Two small gear shafts of a servo, 1.5 mm in diameter, need a seat at each end that guides the shaft, stops it endwise and gives the gear a face to run against. Taking that running face as zero, the shaft reaches up to 1.0 mm in, the 2.0 mm hole in the aluminium case starts at 0.2, and in two of the four places a motor's face lies at 1.2; a neighbouring wheel's teeth pass 1.32 mm from the axis at the level of the running face. The worst seat carries about 54 N at stall and its shaft turns at some 2,100 rpm in grease, and 40,000 seats are needed a year.

A steel shaft turning in aluminium would wear it, so the seat is a separate cup turned from phosphor bronze bar. One shape serves all four places.

The body is 2.02 mm across, a 0.02 mm press in its hole. A bore turned straight to 1.52 mm, a slip fit for the shaft, doesn't stay so: the wall is then only 0.25 mm thick, and the press closes the bore by some 0.013 to 0.02 mm, to between 1.50 and 1.507 mm. A shaft ground to m6, 1.502 to 1.508 mm, can then bind. So the cup is turned with a 1.48 mm bore, and reamed to 1.52 mm with a flat-ended reamer, down to the floor, once it is pressed in. The model below is the cup as turned. With about 0.7 mm of full contact, 54 N gives 54 / (1.5 x 0.7) = 51 MPa, at stall only.

The flange is 2.4 mm across and 0.2 thick. It stops the cup at the right depth and is the gear's running face. Its radius of 1.2 mm stays 0.12 mm clear of the passing teeth.

A floor 0.2 mm thick stops the shaft at 1.0 mm and ends level with the motor's face. A 0.8 mm vent goes through it.

CAD program (CadQuery, mm):

```python
"""Short bush. Its flange lies inside the root circle of the pinions, clear of the wheel that meshes there."""

import cadquery as cq

TOOTH_BREAK = 0.1
PIN_CHAMFER = 0.15
TURNED_BORE = 1.48  # reamed to 1.52, a slip fit for the shaft, once the bush is pressed in
SHORT_BUSH = (2, 2.4, 0.2, 1, TURNED_BORE)
BUSH_TIGHT, BUSH_FLOOR, BUSH_VENT = 0.02, 0.2, 0.8
seat, flange_d, flange_t, depth, bore = SHORT_BUSH

cup = (
    cq.Workplane("XY")
    .circle((seat + BUSH_TIGHT) / 2)
    .extrude(-(depth + BUSH_FLOOR))
    .faces("<Z")
    .edges()
    .chamfer(TOOTH_BREAK)
    .faces(">Z")
    .workplane()
    .circle(flange_d / 2)
    .extrude(-flange_t)
    .faces(">Z")
    .workplane()
    .cskHole(bore, bore + 2 * PIN_CHAMFER, 90, depth=depth)
    .faces(">Z")
    .workplane()
    .hole(BUSH_VENT)
)

result = cup
```
